This small body holds a pencil or a thin round handle, 5 to 8 mm in diameter, square to the shank of a tool for a prosthetic arm.

The datum is the shank's shoulder and axis. A peg, 7.95 mm in diameter and 10 mm long, rises from the shoulder and is crossed at mid-length by a 3 mm pin, 12 mm long, parallel to the pencil. An M6 thumb screw clamps the pencil from the far end; it reaches 8 mm below its collar. A flat steel finger, 2 mm thick, will be welded on one of the faces that the pencil passes through. It covers the strip from 10.5 to 1.5 mm left of the axis, from 12 mm above the shoulder upward, and must not cover the pencil's hole. Loads are those of writing and light handwork, and 200 are wanted each year.

The finger decides where the pencil goes. Its edge is 1.5 mm left of the axis, so I put the 8 mm cross hole 3 mm to the right. The hole's edge then lies 1 mm left of the axis and clears the finger by 0.5 mm. The 16 mm wide block is shifted 1 mm the same way, which leaves 2 mm of wall beside the hole.

The block is 12 mm thick, the length of the cross pin, and 31 mm long. The cross hole sits 23 mm up. That leaves 6 mm of steel above the point of the peg's drilled hole, and 4 mm of M6 thread under the end face, enough for a screw tightened by thumb. With 8 mm of reach the screw enters the hole by 4 mm, and its collar then meets the end face. That leaves a gap of 4 mm, which gives the screw 1 mm in hand on a 5 mm handle. A block 1 mm longer would leave a gap of 5 mm, and such a handle would only be touched, not clamped.

Light loads and a weld call for S235. Flat bar already has the faces, so the block is sawn off, then drilled and tapped in a jig, and blackened.

The model, in build123d:

```python
"""Slim head."""

import math
from build123d import *

EDGE = 0.5  # usual chamfer
ON_BASE = (Align.CENTER, Align.CENTER, Align.MIN)
THUMB_THREAD = 6
PEG_D = 8
PEG_L = 10
PEG_PIN_D = 3
SLIM_W, SLIM_T, SLIM_L, SLIM_OFFSET, SLIM_HOLE_D, SLIM_HOLE = 16, 12, 31, 1, 8, (3, 23)  # short enough for the screw to clamp a 5 mm handle


def half_section(outside, inside=None):
    """The sketch of a turned piece, from its outside and its bore; both run toward +z."""
    inside = inside or [(0, outside[0][1]), (0, outside[-1][1])]
    edges = []
    for line in (outside, inside):
        for a, b in zip(line, line[1:]):
            p, q = Vector(a[0] / 2, a[1]), Vector(b[0] / 2, b[1])
            if len(b) > 2:
                bulge = b[2] - math.copysign(math.sqrt(b[2] ** 2 - (q - p).length ** 2 / 4), b[2])
                edges.append(Edge.make_three_point_arc(p, (p + q) / 2 + (q - p).normalized().cross(Vector(0, 0, 1)) * bulge, q))
            else:
                edges.append(Edge.make_line(p, q))
    ends = [(outside[k], inside[k]) for k in (0, -1) if outside[k][:2] != inside[k][:2]]
    return Plane.XZ * Face(Wire(edges + [Edge.make_line((a[0] / 2, a[1]), (b[0] / 2, b[1])) for a, b in ends]))


def across_y(z, x=0):
    """A place whose own z runs to the front."""
    return Pos(x, 0, z) * Rot(90, 0, 0)


def drilled(d, depth):
    """The outline of a hole from z = 0, with the drill's point."""
    return [(d, 0), (d, depth), (0, depth + 0.3 * d)]


PEG_HOLE = PEG_L + EDGE


def peg_seat(pin_l):
    """The blind hole for a shank's peg, with the hole for its pin."""
    with BuildPart(mode=Mode.PRIVATE) as seat:
        revolve(half_section(drilled(PEG_D, PEG_HOLE)), Axis.Z)
        with Locations(across_y(PEG_L / 2)):
            Cylinder(PEG_PIN_D / 2, pin_l)
    return seat.part


with BuildPart() as head:
    with Locations((SLIM_OFFSET, 0, 0)):
        Box(SLIM_W, SLIM_T, SLIM_L, align=ON_BASE)
    add(peg_seat(SLIM_W), mode=Mode.SUBTRACT)
    with Locations(across_y(SLIM_HOLE[1], SLIM_HOLE[0])):
        Hole(SLIM_HOLE_D / 2)
    with Locations((*SLIM_HOLE[:1], 0, SLIM_HOLE[1])):
        Cylinder(THUMB_THREAD / 2, SLIM_L, align=ON_BASE, mode=Mode.SUBTRACT)

result = head.part
```
